A parallel gripper has two of these, geared to each other, and each moves a finger. Make one piece that serves both sides; 400 a year.

Origin on the pivot, a 3 mm pin. The finger's pin is 31.5 mm away, also 3 mm. The partner's pivot is 27 mm to the inner side, and the two turn as mirror images. One is driven by a 12-tooth pinion: module 1.125, 20°, shift 0.3, at 20.59 mm. Peak torque is 0.2 N m.

The layer is 3 mm thick. In it a guide link runs parallel, with eyes 6.5 mm wide; its pivot is 21 mm ahead and 8 mm inward. Swing freely from 3° inward to 62.5° outward; the jaws meet at 2° outward, and the rest takes up the pivots' play.

The palm plate, 0.15 mm behind and 3 mm thick, has a slot 4.1 mm wide on a 7.5 mm radius about the pivot, on the side away from the finger. Its end, at 60.6°, must stop the crank at 62.5°.

Gear, arm and stop belong in one piece, and a laser can't leave a peg standing on a sheet. So the crank is printed in PETG, solid, in 0.1 mm layers, with the peg upward. Both pin holes are then reamed to 3 mm.

The 27 mm between the pivots gives 24 teeth of module 1.125. They stand a quarter pitch off the arm's line, so a tooth meets a gap when two equal pieces mirror each other.

The arm is 6.8 mm wide, to pass the guide link. At 3° inward the link's line is 8 cos 3° − 21 sin 3° = 6.89 mm away. Less half its eye, that leaves 3.64 mm. An arm of 7.4 mm would use 3.7 and strike the eye at 2.8°; this one uses 3.4, so it clears the eye by 0.24 mm and keeps 1.9 mm on each side of the finger's pin.

A 3.6 mm peg, 2.5 mm long, runs in the palm's slot and meets its end at 62.5°. At peak torque it takes 0.2 / 0.0075 = 27 N. Acting about 1.3 mm from the crank, this bends it to roughly 8 MPa across the layers.

The model, in CadQuery:

```python
"""Crank. The teeth stand a quarter pitch off the arm, so that one piece meshes with itself."""

from math import acos, cos, degrees, radians, sin, tan
import cadquery as cq

SHEET = 3                                   # the layer's thickness
MODULE = 1.125
CRANK_TEETH = 24
PRESSURE_ANGLE = 20
DEDENDUM = 1.4
BACKLASH = 0.24
LINK_L = 31.5
CRANK_W = 6.8                               # passes the guide link's eye at 3° inward
PEG_AT = 7.5
PEG_D = 3.6
PEG_H = 2.5
PIN_HOLE = 3                                # reamed H7 in every piece that a pin passes


def polar(r, angle):
    return (r * cos(radians(angle)), r * sin(radians(angle)))


def gear(teeth, addendum=1, shift=0, turn=0):
    """Involute teeth; addendum and profile shift are in modules, the first tooth stands at the angle turn."""
    pitch_r = MODULE * teeth / 2
    base_r, tip_r, root_r = pitch_r * cos(radians(PRESSURE_ANGLE)), pitch_r + (shift + addendum) * MODULE, pitch_r + (shift - DEDENDUM) * MODULE
    unrolled = lambda r: degrees(tan(acos(base_r / r)) - acos(base_r / r))
    thicker = shift * MODULE * tan(radians(PRESSURE_ANGLE)) - BACKLASH / 4
    half = lambda r: 90 / teeth + degrees(thicker / pitch_r) + unrolled(pitch_r) - unrolled(r)
    mid_r = (2 * base_r + tip_r) / 3
    wheel = cq.Workplane("XY").moveTo(*polar(base_r, turn - half(base_r)))
    for k in range(teeth):
        a, step = turn + k * 360 / teeth, 360 / teeth
        wheel = (
            wheel
            .threePointArc(polar(mid_r, a - half(mid_r)), polar(tip_r, a - half(tip_r)))
            .lineTo(*polar(tip_r, a + half(tip_r)))
            .threePointArc(polar(mid_r, a + half(mid_r)), polar(base_r, a + half(base_r)))
            .threePointArc(polar(root_r, a + step / 2), polar(base_r, a + step - half(base_r)))
        )
    return wheel.close()


arm = cq.Workplane("XY").center(LINK_L / 2, 0).slot2D(LINK_L + CRANK_W, CRANK_W).extrude(SHEET)
pins = cq.Workplane("XY").pushPoints([(0, 0), (LINK_L, 0)]).circle(PIN_HOLE / 2).extrude(SHEET)
peg = cq.Workplane("XY").center(-PEG_AT, 0).circle(PEG_D / 2).extrude(-PEG_H)

crank = (
    gear(CRANK_TEETH, turn=90 / CRANK_TEETH)
    .extrude(SHEET)
    .union(arm)
    .cut(pins)
    .union(peg)
    .faces("<Z").edges().chamfer(0.3)
)

result = crank
```
